- Keeps two batteries from sliding on the floor of a mower's electrics box.
- Each battery is 77 mm wide, 181 mm long and weighs 6.2 kg. They stand side by side, long faces together. Datum: the middle of the pair.
- Below is a flat floor of 1.2 mm steel sheet.
- Clamp rods, 6 mm thick, pass at 90 mm to each side, and hold the batteries down. Fuse holders begin 84 mm to one side, and a battery equaliser 84 mm to the other.
- The machine works on 30° banks and jolts. Allow three times the batteries' slope load: 12.4 × 9.81 × 0.5 × 3 = 182 N, in any direction.
- Dry, apart from condensation. 300 a year.

The clamp holds the batteries down, so this piece only has to stop them sideways. A shallow tray with four lips does that and can be spot-welded to the floor, since both are thin steel sheet.

Inside it is 156 × 183 mm, which gives the pair 1 mm of play on every side. Outside it reaches 79.2 mm from the middle, clear of the fuse holders at 84 and the rods.

The lips are 20 mm high. If 182 N acts halfway up a short one, its fold carries 1820 N mm. Over 153 mm of 1.2 mm sheet the section modulus is 37 mm³, so the stress is 50 MPa, well within DC01.

The blank is cut by laser and the four lips are folded up. They end short of the corners, which lets them fold freely and leaves gaps for water to drain.

The model, in build123d:

```python
"""Battery tray."""

from build123d import *

SHEET = 1.2
BATTERY = (77, 181, 170)
BATTERY_LIP = 20
BATTERY_PLAY = 1


def bent(points, t, r=None):
    """The section of a folded sheet of thickness t. The points are the corners of its outer face; the metal lies to their left."""
    r = r or t
    line = [Vector(p) for p in points]
    ways = [(b - a).normalized() for a, b in zip(line, line[1:])]
    left = [Vector(-w.Y, w.X) for w in ways]
    inner = [p + (a + b) * (t / (1 + a.dot(b))) for p, a, b in zip(line, left[:1] + left, left + left[-1:])]
    with BuildSketch() as section:
        Polygon(*line, *inner[::-1], align=None)
        for k in range(1, len(line) - 1):
            hollow, back = (inner[k], line[k]) if ways[k - 1].cross(ways[k]).Z > 0 else (line[k], inner[k])
            fillet(section.vertices().sort_by_distance(hollow)[0], r)
            fillet(section.vertices().sort_by_distance(back)[0], r + t)
    return section.sketch


half, deep, relief = BATTERY[0] + BATTERY_PLAY + SHEET, BATTERY[1] / 2 + BATTERY_PLAY + SHEET, 2 * SHEET + 0.5
with BuildPart() as tray:
    with BuildSketch(Plane.XZ):
        add(bent([(-half, BATTERY_LIP), (-half, 0), (half, 0), (half, BATTERY_LIP)], SHEET, 1))
    extrude(amount=deep - relief, both=True)
    with BuildSketch(Plane.YZ):
        add(bent([(-deep, BATTERY_LIP), (-deep, 0), (deep, 0), (deep, BATTERY_LIP)], SHEET, 1))
    extrude(amount=half - relief, both=True)

result = tray.part
```
